A vacuum oven's door hangs on two hinges, 360 apart, screwed to the side flange of a sheet frame. That flange is only 1 mm thick and needs backing at the lower hinge.
- Datum: the frame's lower right inside corner, at the cabinet's front; x toward the middle, y back, z up.
- The side flange lies on x 0, from y 2 to the frame's face at y 59. The sill lies under z 0, from y 38 back.
- Two M4 screws enter from outside at y 15.5, z 18 and 48, while someone holds the door.
- The hinge pin is at y −2.5. With 60 N on the open door's edge and the door's own 69 N, the hinge pushes (60 x 427 + 69 x 216) / 360 = 113 N, inward when the door is folded right back.
- The door's pane passes above z 43, beyond x 43.
- 400 a year.

Alone, the frame's flange would be a 1 mm strip pushed at its free edge. Over 60 mm of height, 113 N x 61.5 mm on a section modulus of 10 mm³ gives about 700 MPa, far past yield. The bracket must take that push to the sill.

It is an angle of 2.5 mm DC01 steel, laser cut, folded, spot welded into the corner and powder coated with the frame. The upright is 60 high and 54 deep, and covers both screws. Clinch nuts in it let one person drive them from outside. If its whole depth shares the load, it sees 113 x 30.5 / (54 x 2.5² / 6) = 61 MPa above the fold.

The foot reaches 50 along the sill. Ahead of the sill it tapers to 10 at the front, which makes it a gusset. It is loaded in its own plane, where sheet is stiff, and lies flat below the passing pane.

The model, in FreeCAD:

```python
"""Lower hinge bracket, in the cabinet's coordinates.

The origin is on the bench, under the middle of the cabinet's front edge; x runs right, y back, z up.
The brief's datum lies at x 209.2, y 0, z 160, and its x runs the other way.
"""

import FreeCAD as App
import Part
from FreeCAD import Vector
import math

BACK = Vector(0, 1, 0)
SIDES = (-1, 1)
CLINCH_HOLE = {3: 4.2, 4: 5.4, 5: 6.4, 6: 8.7}
WIDTH = 422
COVER_T = 0.8
SKIN_T = 1
HALF = WIDTH / 2
INNER = HALF - COVER_T
DECK_Z = 159
AXIS_Z = 373
MOUTH_Y = 48
FLANGE_T = 5
LIP_ROOM = 6  # from the back of the flange round the oven chamber's mouth to the frame's face: bolt play and weld shrinkage take 2 at most
FRAME_Y = MOUTH_Y + FLANGE_T + LIP_ROOM
FRAME_EDGE_Y = 2
FRAME_SILL = 22
WOOL_Y = FRAME_Y + SKIN_T
DOOR_GAP = 5
HINGE_ZS = (-180, 180)
HINGE_Y = -DOOR_GAP / 2
HINGE_HOLE_Y = 18
HINGE_HOLE_Z = 15
HINGE_SCREW_ZS = [z + s * HINGE_HOLE_Z for z in HINGE_ZS for s in SIDES]
BRACKET_T, BRACKET_H, BRACKET_FOOT = 2.5, 60, 50  # behind the cabinet's hinge leaves

HINGE_SCREW_YZ = [(HINGE_Y + HINGE_HOLE_Y, AXIS_Z + z) for z in HINGE_SCREW_ZS]
corner_z = DECK_Z + SKIN_T
holes = HINGE_SCREW_YZ[:2]

x, front, rear = INNER - SKIN_T, FRAME_EDGE_Y + 1, FRAME_Y - 2
toe, sill = x - BRACKET_FOOT, WOOL_Y - FRAME_SILL
top = corner_z + BRACKET_H

# Section of the folded sheet, with inside radius BRACKET_T
bend_x, bend_z = x - 2 * BRACKET_T, corner_z + 2 * BRACKET_T
outside, inside = 2 * BRACKET_T, BRACKET_T
c = math.sqrt(0.5)

p1 = Vector(toe, front, corner_z)
p2 = Vector(bend_x, front, corner_z)
p3 = Vector(x, front, bend_z)
p4 = Vector(x, front, top)
p5 = Vector(x - BRACKET_T, front, top)
p6 = Vector(x - BRACKET_T, front, bend_z)
p7 = Vector(bend_x, front, corner_z + BRACKET_T)
p8 = Vector(toe, front, corner_z + BRACKET_T)
outside_mid = Vector(bend_x + outside * c, front, bend_z - outside * c)
inside_mid = Vector(bend_x + inside * c, front, bend_z - inside * c)

section = Part.Wire([
    Part.LineSegment(p1, p2).toShape(),
    Part.Arc(p2, outside_mid, p3).toShape(),
    Part.LineSegment(p3, p4).toShape(),
    Part.LineSegment(p4, p5).toShape(),
    Part.LineSegment(p5, p6).toShape(),
    Part.Arc(p6, inside_mid, p7).toShape(),
    Part.LineSegment(p7, p8).toShape(),
    Part.LineSegment(p8, p1).toShape(),
])
part = Part.Face(section).extrude(BACK * (rear - front))

# Slanted front of the foot
z = corner_z - BRACKET_T
corner = Part.makePolygon([
    Vector(toe, front, z),
    Vector(x - 4 * BRACKET_T, front, z),
    Vector(toe, sill, z),
    Vector(toe, front, z),
])
part = part.cut(Part.Face(corner).extrude(Vector(0, 0, 2 * BRACKET_T)))

# Clinch holes for the hinge screws
for hole_y, hole_z in holes:
    part = part.cut(Part.makeCylinder(CLINCH_HOLE[4] / 2, BRACKET_T,
                                      Vector(x - BRACKET_T, hole_y, hole_z), Vector(1, 0, 0)))

result = part
Part.show(result)
```
